This is the pressure tube of a gas-and-oil cylinder that balances a robot's arm. Lengths run along the cylinder from its pivot axis, z = 0.

- A steel eye block closes one end; its flat face is at z = 60.
- A steel head block surrounds the other end from z = 440 to 490 and is bored to suit. Its two oil ways meet the barrel at z = 463, at 90° and 160° round it.
- A piston for a 56 mm bore: its seal works from z = 77 to 380, and to 437 after a crash. It goes in from the head end.
- A gland spigot of 59.94 mm with an O-ring enters from z = 490 to 468.
- Oil between piston and gland: 218 bar, 240 after a crash. The far side holds air and must breathe.
- Pull: 26 kN. Yearly need: 400.

The barrel is 430 mm of seamless S355 tube, 66.7 mm outside, which welds to both blocks. With the 56 mm bore the wall is 5.3 mm: at 240 bar the hoop stress is 24 x 56 / (2 x 5.34) = 126 MPa.

From z = 457 the bore widens to 60 mm. This takes the gland, and lets the piston seal pass the two 8 mm ports without touching their edges. A slope 6 mm long then leads the seal into the working bore. The wall is only 3.3 mm here, or 216 MPa by the same sum, still under the 355 MPa yield, and this length lies wholly inside the head.

A short slope at the open end leads in the gland's O-ring. An M5 thread at z = 69, behind the piston's whole stroke, takes a breather. The tube is sawn, faced and welded to both blocks. Only then is its mouth bored, as the welds' shrinkage would use up the gland's 0.06 mm of play. The 56 mm bore is then honed to H8 and Ra 0.4 or finer, since the piston seal would leak and wear on the tube's own surface.

The part in build123d (millimetres):

```python
"""Balancer barrel."""

import math
from collections import namedtuple
from build123d import *

CUT = Mode.SUBTRACT
HERE = Location()
PITCH = {3: 0.5, 4: 0.7, 5: 0.8, 6: 1, 8: 1.25, 10: 1.5, 12: 1.75, 16: 2, 20: 2.5, 24: 3}
LEAD_IN = 0.6
Drilling = namedtuple("Drilling", "at d depth tap pitch tap_depth through reamed flat", defaults=(0, 0, 0, True, False, False))
Round = namedtuple("Round", "start outer inner leads grooves", defaults=((), (), ()))


def facing(way, x=0, y=0, z=0):
    """A place whose z axis points that way; on upright faces its y axis points up."""
    normal, across = {"+x": ((1, 0, 0), (0, 1, 0)), "-x": ((-1, 0, 0), (0, -1, 0)), "+y": ((0, 1, 0), (-1, 0, 0)),
                      "-y": ((0, -1, 0), (1, 0, 0)), "+z": ((0, 0, 1), (1, 0, 0)), "-z": ((0, 0, -1), (1, 0, 0))}[way]
    return Plane((x, y, z), across, normal).location


def up(z):
    return Pos(0, 0, z)


def spin(angle):
    return Rot(0, 0, angle)


def polar(radius, angle):
    return radius * math.cos(math.radians(angle)), radius * math.sin(math.radians(angle))


def oblong(x0, x1, y0, y1, radius=0):
    return [(x0, y0, radius), (x1, y0, radius), (x1, y1, radius), (x0, y1, radius)]


def outline(corners):
    """A sketch through corners (x, y) or (x, y, radius)."""
    edges, joints = [], []
    for before, corner, after in zip([corners[-1], *corners], corners, [*corners[1:], corners[0]]):
        p, radius = Vector(*corner[:2]), corner[2] if len(corner) > 2 else 0
        if not radius:
            joints.append((p, p))
            continue
        a, b = (Vector(*before[:2]) - p).normalized(), (Vector(*after[:2]) - p).normalized()
        half = math.acos(a.dot(b)) / 2
        joints.append((p + a * radius / math.tan(half), p + b * radius / math.tan(half)))
        edges.append(Edge.make_three_point_arc(joints[-1][0], p + (a + b).normalized() * radius * (1 / math.sin(half) - 1), joints[-1][1]))
    edges += [Edge.make_line(a[1], b[0]) for a, b in zip(joints, [*joints[1:], joints[0]]) if (a[1] - b[0]).length > 1e-6]
    return Face(Wire(edges))


def lobe(r0, r1, span):
    """A sketch round two circles, r0 at the origin and r1 at y = -span."""
    lean = math.degrees(math.asin((r0 - r1) / span))
    (x0, y0), (x1, y1) = polar(r0, -lean), polar(r1, -lean)
    return Face(Wire([Edge.make_three_point_arc((x0, y0), (0, r0), (-x0, y0)), Edge.make_line((-x0, y0), (-x1, y1 - span)),
                      Edge.make_three_point_arc((-x1, y1 - span), (0, -span - r1), (x1, y1 - span)), Edge.make_line((x1, y1 - span), (x0, y0))]))


def prism(sketch, z0, z1, at=HERE, mode=Mode.ADD, taper=0):
    face = outline(sketch) if isinstance(sketch, list) else sketch.face()
    face = face if face.normal_at().Z > 0 else -face
    extrude(at * up(z0) * face, amount=z1 - z0, taper=taper, mode=mode)


def spun(corners, at=HERE, mode=Mode.ADD):
    """Revolves corners (r, z) or (r, z, radius) about the z axis of a place."""
    revolve(at * Plane.XZ.location * outline(corners), Axis(at.position, Plane(at).z_dir), mode=mode)


def contour(start, steps, side, leads=()):
    """Points (r, z) along turned steps, each outside corner chamfered; side is 1 on a shaft and -1 in a bore."""
    points, z0 = [], start
    for k, (d, z1) in enumerate(steps):
        ends = []
        for other, z, way in ((k - 1, z0, 1), (k + 1, z1, -1)):
            rise = side * (d - steps[other][0]) / 2 if 0 <= other < len(steps) else math.inf
            c = min(LEAD_IN, rise / 2) if d else 0
            across, along = next((lead[2:] for lead in leads if lead[:2] == (d, z)), (c, c))
            ends.append(([(d / 2 - side * across, z), (d / 2, z + way * along)] if c > 0 else [(d / 2, z)])[::way])
        points, z0 = points + ends[0] + ends[1], z1
    return points


def turned(shape, at=HERE, mode=Mode.ADD):
    inner = shape.inner or [(0, shape.outer[-1][1])]
    spun(contour(shape.start, shape.outer, 1, shape.leads) + contour(shape.start, inner, -1, shape.leads)[::-1], at, mode)
    for d, floor, z0, z1 in shape.grooves:
        spun(oblong(d / 2, floor / 2, z0, z1), at, CUT)


def bored(face, points, d, depth, through=True, reamed=False):
    return [Drilling(face * Pos(*p), d, depth, through=through, reamed=reamed) for p in points]


def tapped(face, points, size, depth, through=False, pitch=0):
    pitch = pitch or PITCH[size]
    return [Drilling(face * Pos(*p), round(size - pitch + 0.01, 1), depth + (0 if through else 2 * pitch), size, pitch, depth, through) for p in points]


def ports(places, size, depth, through=False, pitch=0):
    return [hole for at in places for hole in tapped(at, [(0, 0)], size, depth, through, pitch)]


SLOT_FREE = 1


def slot_outline(slot):
    return spin(90) * Pos(0, SLOT_FREE) * lobe(slot.width / 2, slot.width / 2, 2 * SLOT_FREE)


def cut_slots(slots):
    for slot in slots:
        prism(slot_outline(slot), -slot.depth, 0, slot.at, CUT)


def drill(holes):
    """Cuts holes down from their places; threads stand at the major diameter, and blind holes end in the drill's point."""
    tools = []
    for hole in holes:
        r = hole.d / 2
        side = [(hole.tap / 2, 0.5), (hole.tap / 2, -hole.tap_depth)] if hole.tap else [(r, 0.5), (r, -hole.depth)]
        if hole.tap and not hole.through:
            side += [(r, -hole.tap_depth), (r, -hole.depth)]
        tip = (0, -hole.depth - (0 if hole.through else 0.6 * r))
        tools.append(hole.at * Solid.revolve(Plane.XZ.location * outline([(0, 0.5), *side, tip]), 360, Axis.Z))
    add(tools, mode=CUT)


KEY_W, KEY_LENGTH, KEY_SINK, KEY_SEAT_W = 5, 18, 3, 4.98  # DIN 6885 A 5 x 5 x 18, in a P9 seat


def key_seat(d, z):
    prism(Pos(0, (KEY_LENGTH - KEY_W) / 2) * lobe(KEY_SEAT_W / 2, KEY_SEAT_W / 2, KEY_LENGTH - KEY_W), d / 2 - KEY_SINK, d / 2 + 1, facing("+x", z=z), CUT)


BORE_D = 56
BARREL_D = 66.675
MOUTH_D = 60
EYE_NOSE = 60
HEAD_Z = 440
HEAD_T = 50
PORT_Z = 463
HEAD_ARMS = (spin(90), spin(160))
GLAND_Z = HEAD_Z + HEAD_T
BORE_END, BREATHER_AT = PORT_Z - 6, facing("-y", z=EYE_NOSE + 9) * up(BARREL_D / 2)
BARREL = Round(EYE_NOSE, [(BARREL_D, GLAND_Z)], [(BORE_D, BORE_END), (MOUTH_D, GLAND_Z)], [(BORE_D, BORE_END, 1.5, 6), (MOUTH_D, GLAND_Z, 0.8, 3)])  # welded tight to both faces of the head
BARREL_HOLES = [hole for arm in HEAD_ARMS for hole in bored(arm * facing("+x", BARREL_D / 2, 0, PORT_Z), [(0, 0)], 8, 9)] + ports([BREATHER_AT], 5, 6, True)
shape = BARREL
holes = BARREL_HOLES
keys = ()
slots = ()

with BuildPart() as part:
    turned(shape)
    cut_slots(slots)
    for d, z in keys:
        key_seat(d, z)
    if holes:
        drill(holes)

result = part.part
```
